An installer must be able to shorten a camera head's pan sweep by thumb, with no tool. This ring does it: it turns with the spindle, stays where it is put, and trips a roller switch.

Datum is the pan axis and the 36 mm cam face that the ring rests on. The spindle is 28.8 mm across. A wave washer, 29 to 34.6 mm, presses down with 60 N when it is 1.7 mm high, under a spindle flange 5.7 mm above the datum. A 3 mm spindle pin passes through at radius 21.5, and the ring must turn 180° past it. The switch roller, 3.8 to 6.8 mm below the datum, trips on a lobe at radius 27.5. The other limit's cam and switch lever reach the same radius, and their tops are 8 mm below the datum. Switch screws rise to datum height between radii 37 and 49. A feeler must come down from above to the lobe's face.

The housing is 4.5 mm above the datum; the drum's rim, 122 mm across, is 5 mm below. Indoors, 2,000 a year.

The ring has to slip under a thumb and stay put under a switch roller. Acetal slides evenly, and moulding gives teeth, lobe and slot in one shot.

With friction of 0.2 on both faces, the washer holds 2 x 60 x 0.2 x 0.016 = 0.38 N m. At the 115 mm rim that is about 7 N of thumb force. Notches 2.5 mm deep give the grip. They leave out a plain stretch over a small pointer, in line with the lobe, so the setting can be seen.

The underside is hollow below a 2.5 mm web, which clears the switch screws by 1.5 mm. The hub's bore is 29 mm at the top and opens slightly downward for draft. An arc slot 3.3 mm wide takes the pin through 180°. The lobe hangs 5.4 mm below the rim to cover the roller's full width, and a window beside it lets the feeler down.

The model, in CadQuery:

```python
"""Limit ring. A thumb turns it by its teeth; the lug below trips the right limit switch.

z = 0 is the underside of the rim; the cam face that the hub rests on is at z = 2.
"""

import math
import cadquery as cq

BASE_TURN = 36  # how far the head is drawn from the middle of its pan travel
PAN_SWING = 174
PAN_LEAD = 4
WALL, INSIDE_R = 2.5, 0.8  # mouldings and die castings
PIN = 3


def polar(r, angle):
    return r * math.cos(math.radians(angle)), r * math.sin(math.radians(angle))


PAN_BEARING = (25, 37, 7)
DRUM_TURN = BASE_TURN - 90
UPPER_BEARING = 87
PAN_CAM_TIP = 27.5
COLLAR_Z = UPPER_BEARING + PAN_BEARING[2]
CAM_Z = COLLAR_Z + 1.5
PAN_CAM_H = 11.5
PAN_LOBE = (1, 14, PAN_CAM_TIP - 3)  # half angles of the lobe's top and foot, and the foot's radius
PAN_TONGUE = polar(PAN_LOBE[2], PAN_LOBE[1])[1]
PAN_CAM_TURN, RING_TURN = DRUM_TURN - BASE_TURN - PAN_SWING - PAN_LEAD, DRUM_TURN + 180 - BASE_TURN + PAN_SWING + PAN_LEAD  # both at full sweep
RING_Z, RING_D, RING_H, RING_TEETH, RING_TOOTH = 105, 115, 6, 68, 2.5
RING_HUB, NECK_D, LUG_DROP, LUG_T = 35, 28.8, 5.4, 4.5
RING_TAB, RING_PLAIN = (1.2, 3, 1.5), 1  # the pointer under its rim, in line with the lug, and the gaps each side of it that are left full
FEELER_WINDOW, FEELER_WINDOW_X = (11, 16, 2), PAN_CAM_TIP + 4  # a feeler passes down it to the lug
SWEEP_R = 21.5
SWEEP_SLOT = PIN + 0.3
RING_SWING = 180
SWEEP_ANGLE = PAN_CAM_TURN - math.degrees(math.asin((PAN_TONGUE + PIN / 2) / SWEEP_R))


def flared(outline, height, draft):
    """A prism on a flat wire, wider by the draft angle towards its far end."""
    grow = abs(height) * math.tan(math.radians(draft))
    far = outline.offset2D(grow, "intersection")[0].moved(cq.Location((0, 0, height)))
    return cq.Solid.makeLoft([outline, far], True)


def cone(r1, r2, height, z=0):
    return cq.Solid.makeCone(r1, r2, height, cq.Vector(0, 0, z))


hub_foot, rim = CAM_Z + PAN_CAM_H - RING_Z, RING_D / 2 - RING_TOOTH
step = 360 / RING_TEETH
teeth = [
    polar(r, step * (k + part))
    for k in range(RING_PLAIN, RING_TEETH - RING_PLAIN)
    for r, part in ((RING_D / 2, 0.2), (rim, 0.36), (rim, 0.64), (RING_D / 2, 0.8))
]
ring = (
    cq.Workplane("XY")
    .polyline(teeth)
    .threePointArc((RING_D / 2, 0), teeth[0])
    .close()
    .extrude(RING_H, taper=1)
    .cut(cone(rim - WALL + 0.3, rim - WALL, RING_H - WALL))
    .union(cone(RING_HUB / 2 - 0.1, RING_HUB / 2, RING_H - hub_foot - 1, hub_foot))
)

window = cq.Workplane("XY", origin=(FEELER_WINDOW_X, 0, RING_H)).rect(*FEELER_WINDOW[:2]).val()
window = window.fillet2D(FEELER_WINDOW[2], window.Vertices())
ring = ring.cut(flared(window, -WALL - 1, 1))

# the lug is the end of a cam's lobe on +X: two ramps and a dwell
top, foot, foot_r = PAN_LOBE
lug_x = PAN_CAM_TIP - LUG_T
lug_y = lug_x * math.tan(math.radians(foot))
lug = (
    cq.Workplane("XY", origin=(0, 0, -LUG_DROP))
    .moveTo(lug_x, -lug_y)
    .lineTo(*polar(foot_r, -foot))
    .lineTo(*polar(PAN_CAM_TIP, -top))
    .threePointArc((PAN_CAM_TIP, 0), polar(PAN_CAM_TIP, top))
    .lineTo(*polar(foot_r, foot))
    .lineTo(lug_x, lug_y)
    .close()
    .val()
)
ring = ring.union(flared(lug, LUG_DROP + RING_H, 0.5))

ring = (
    ring.edges("%CIRCLE")
    .filter(lambda e: len(e.Vertices()) == 1 and abs(e.Center().z - (RING_H - WALL)) < 0.1)
    .fillet(INSIDE_R)
)

tab = cq.Workplane("XY").box(*RING_TAB).translate((RING_D / 2 - 0.1 - RING_TAB[0] / 2, 0, -RING_TAB[2] / 2))
ring = ring.union(tab).cut(cone(NECK_D / 2 + 0.16, NECK_D / 2 + 0.1, RING_H - hub_foot, hub_foot))

# the spindle's pin runs here
start = SWEEP_ANGLE - RING_TURN
middle, end = start + RING_SWING / 2, start + RING_SWING
inner, outer = SWEEP_R - SWEEP_SLOT / 2, SWEEP_R + SWEEP_SLOT / 2
cap_r = math.hypot(SWEEP_R, SWEEP_SLOT / 2)
cap_angle = math.degrees(math.atan2(SWEEP_SLOT / 2, SWEEP_R))
slot = (
    cq.Workplane("XY", origin=(0, 0, RING_H))
    .moveTo(*polar(outer, start))
    .threePointArc(polar(outer, middle), polar(outer, end))
    .threePointArc(polar(cap_r, end + cap_angle), polar(inner, end))
    .threePointArc(polar(inner, middle), polar(inner, start))
    .threePointArc(polar(cap_r, start - cap_angle), polar(outer, start))
    .close()
    .val()
)
ring = ring.cut(flared(slot, -WALL - 1, 1))

result = ring
```
